- Job: holds the bearing pair of a horizontal ball screw in a machine frame, and passes its thrust to the frame.
- Datum: the frame's front face is 0, plus toward the screw.
- Frame: 80 H7 bore, open right through; four M8 bolts from behind on a 106 mm circle, 25° above and below horizontal.
- Bearings: two, 62 mm outside, 30 mm wide together, from −9 to +21. The rear outer ring, 48 mm inside, needs a seat at −9.
- Cover: joins at +24.98, with a 61.94 mm pilot and four M8 screws at 45° on a 106 mm circle, reaching 13 mm in.
- Seal: 40 × 52 × 7, running on a 40 mm sleeve from −24 to −13.5. A lock nut starts at −24.
- Load: 11.3 kN either way at motor stall.
- Room: 140 mm wide, 105 high.
- Damp air; 400 a year.

The thrust wants one stiff piece with the bearing seat and spigot true to each other. I turn it from C45 bar, mill the flats and holes, and grind the seats.

The spigot is 79.98 mm and ends at −22, clear of the lock nut. At least 8.5 mm of wall surrounds the bearings. A step bored to 48 mm seats the outer ring on one side and the seal on the other; at 11.3 kN the ring presses on it with about 11 MPa. Reliefs 0.4 mm deep at the ground corners let both seats finish square.

The flange is 126 mm round, to carry the bolt circle, with flats 92 mm apart to fit the height. It is 25 mm thick, and both sets of M8 holes are drilled 19 mm deep from opposite faces, so they pass each other. Their 20° offset puts their centres 18.4 mm apart. Pulling forward, each frame bolt takes 2.8 kN.

Bare C45 would rust in damp air, so I have the flange's rim and flats and the spigot's end face painted last. The seats, joint faces and threads are masked, since paint there would spoil the fits and settle under the bolts. The spigot and the flange's rear face are oiled at assembly instead.

The part in build123d (millimetres):

```python
"""Housing; z runs toward the screw and y points up. The frame's front face, the brief's 0, is at z = -40."""

from build123d import *

CHAMFER, EDGE = 1, 0.5
RELIEF_W, RELIEF_DEPTH = 2, 0.4
SHOULDER = -19
HOUSING_D, HOUSING_FLATS, HOUSING_SEAT = 126, 92, -40  # rim and flats are sized before paint
SPIGOT_D, HOUSING_END = 79.98, -62  # 80 g6 in the machine's frame, mostly
COVER_T = 15
COVER_GAP = 0.02
SCREW_CIRCLE = 106
SCREW_D = 8
TAP_CORE, TAP_DEPTH, TAP_DRILLED = 6.8, 15, 19
MOUNT_ANGLES = (25, 155, 205, 335)  # M8 for the frame's bolts
BEARING_D = 62
BEARING_W = 15
STEP_BORE = 48  # the housing's step seats an outer ring on one side and a seal on the other
SEAL_D = 52
SEAL_W = 7
BEARING_STEP = SHOULDER - 2 * BEARING_W
SEAL_STEP = HOUSING_END + EDGE + SEAL_W
HOUSING_FACE = -COVER_T - COVER_GAP
SCREW_PLACES = PolarLocations(SCREW_CIRCLE / 2, 4, 45).locations
MOUNT_PLACES = [Rot(Z=a) * Pos(SCREW_CIRCLE / 2, 0) for a in MOUNT_ANGLES]


def rims(part, *places):
    """The circular edges at each (diameter, z)."""
    circles = part.edges().filter_by(GeomType.CIRCLE)
    return [e for e in circles for d, z in places if abs(2 * e.radius - d) + abs(e.arc_center.Z - z) < 1e-4]


def steps(*rows):
    """Half section of a turned body, from rows of (diameter, from, to)."""
    with BuildSketch() as section:
        for d, a, b in rows:
            with Locations((0, a)):
                Rectangle(d / 2, b - a, align=Align.MIN)
    return section.sketch


def tapped_hole(d, core, depth, drilled):
    """The room of a blind tapped hole, from z = 0 down."""
    with BuildPart() as hole:
        with BuildSketch(Plane.XZ):
            Polygon((0, 0), (0, -drilled - 0.3 * core), (core / 2, -drilled), (core / 2, -depth), (d / 2, -depth), (d / 2, 0), align=None)
        revolve(axis=Axis.Z)
    return hole.part


tapped = tapped_hole(SCREW_D, TAP_CORE, TAP_DEPTH, TAP_DRILLED)
with BuildPart() as housing:
    with BuildSketch(Plane.YZ):
        add(steps((SPIGOT_D, HOUSING_END, HOUSING_SEAT - RELIEF_W),
                  (SPIGOT_D - 2 * RELIEF_DEPTH, HOUSING_SEAT - RELIEF_W, HOUSING_SEAT),
                  (HOUSING_D, HOUSING_SEAT, HOUSING_FACE)))
        add(steps((SEAL_D, HOUSING_END, SEAL_STEP),
                  (STEP_BORE, SEAL_STEP, BEARING_STEP),
                  (BEARING_D + 2 * RELIEF_DEPTH, BEARING_STEP, BEARING_STEP + RELIEF_W),
                  (BEARING_D, BEARING_STEP + RELIEF_W, HOUSING_FACE)), mode=Mode.SUBTRACT)
    revolve(axis=Axis.Z)
    chamfer(rims(housing, (HOUSING_D, HOUSING_SEAT), (SPIGOT_D, HOUSING_END), (BEARING_D, HOUSING_FACE), (SEAL_D, HOUSING_END)), CHAMFER)
    Box(2 * HOUSING_D, HOUSING_FLATS, 2 * HOUSING_D, mode=Mode.INTERSECT)
    with Locations(*[Pos(Z=HOUSING_FACE) * p for p in SCREW_PLACES], *[Pos(Z=HOUSING_SEAT) * p * Rot(X=180) for p in MOUNT_PLACES]):
        add(tapped, mode=Mode.SUBTRACT)

result = housing.part
```
